- Lower arm and hand of a small soccer robot. It grips nothing; it props the robot when it gets up and is hit in falls.
- Datum: the elbow axis, on the servo horn's face.
- Horn: 22 mm across, eight M2 threads on a 16 mm circle, of which the forearm uses four, centre screw.
- The tip is 145 mm from the axis.
- The arm's sleeve has a slit about 8 mm wide, measured round its skin, beside the horn. It lies slantwise to the forearm's path and leaves it about 4.5 mm: from 1.5 mm behind the horn's face to 3 mm in front of it. The forearm swings through it, from 0 to 130°.
- Loads: 1 N m from the elbow servo; in a fall, the robot's weight of 32 N sideways on the tip, without a lasting bend.
- Six a year, for both arms.

The sideways blow decides. A flat blade that springs away passes the narrow slit and spares the servo, so I cut it by laser from 2.28 mm 7075 sheet and screw it flat on the horn.

The weakest section runs through the two lower screw holes, where 17 mm of width are left: 17 x 2.28² / 6 = 14.7 mm³. With 139 mm of lever and 500 MPa, it takes 14.7 x 500 / 139 = 53 N before it sets, well above the 32 N. A 6061 blade, at 240 MPa, would hold only 25 N.

From an 11 mm radius round the horn the blade narrows to about 14 mm, then widens to about 21 mm as a hand. The hand is an open loop, which is lighter, and its corners are rounded. The shape is symmetric and fits either arm.

CAD program (OpenSCAD, mm):

```openscad
// Forearm. A springy blade with a loop for a hand.

$fn = 96;

M2_FREE = 2.2;
THICK_SHEET = 2.28;
FOREARM_T = THICK_SHEET;
HORN_D = 22;
HORN_PCD = 16;
HORN_EYE = 6;
CHEEK_R = HORN_D / 2;
FOREARM = 145;

eps = 0.1;
arc_steps = 24;
tip = -FOREARM;

function xy(p) = [p[0], p[1]];
function unit(v) = v / norm(v);

// The arc that rounds corner p, between its neighbours a and b.
function rounded(a, p, b, r) =
    let (
        u = unit(a - p),
        v = unit(b - p),
        half = acos(u * v) / 2,
        centre = p + unit(u + v) * r / sin(half),
        start = p + u * r / tan(half) - centre,
        from = atan2(start[1], start[0]),
        sweep = sign(cross(p - a, b - p)) * (180 - 2 * half)
    )
    [for (i = [0 : arc_steps])
        let (t = from + sweep * i / arc_steps)
        centre + r * [cos(t), sin(t)]];

// Where a line from the point touches the circle; turn is 1 or -1, for its two sides.
function tangent(point, centre, r, turn) =
    let (
        d = xy(point) - centre,
        a = atan2(d[1], d[0]) + turn * acos(r / norm(d))
    )
    centre + r * [cos(a), sin(a)];

// A polygon; a corner's third number is its radius.
module outline(corners) {
    n = len(corners);
    polygon([
        for (i = [0 : n - 1])
            let (c = corners[i])
            each len(c) > 2
                ? rounded(xy(corners[(i + n - 1) % n]), xy(c), xy(corners[(i + 1) % n]), c[2])
                : [c]
    ]);
}

// An anticlockwise outline whose last and first corners are joined round a hinge's eye.
module cheek(corners, centre, r) {
    last = corners[len(corners) - 1];
    outline([
        tangent(corners[0], centre, r, -1),
        each corners,
        tangent(last, centre, r, 1)
    ]);
    translate(centre) circle(r);
}

// Four screw holes round an eye, which is the way to the horn's centre screw.
module horn_pattern(eye = HORN_EYE) {
    circle(d = eye);
    for (a = [45 : 90 : 315])
        rotate(a) translate([HORN_PCD / 2, 0]) circle(d = M2_FREE);
}

difference() {
    linear_extrude(FOREARM_T)
        cheek([
            [-6.5, tip + 42, 20],
            [-11, tip + 30, 12],
            [-8, tip, 7],
            [8, tip, 7],
            [11, tip + 30, 12],
            [6.5, tip + 42, 20]
        ], [0, 0], CHEEK_R);

    translate([0, 0, -eps])
        linear_extrude(FOREARM_T + 2 * eps) {
            horn_pattern();
            outline([
                [4.2, tip + 4, 3.5],
                [6.8, tip + 31, 5.5],
                [-6.8, tip + 31, 5.5],
                [-4.2, tip + 4, 3.5]
            ]);
        }
}
```
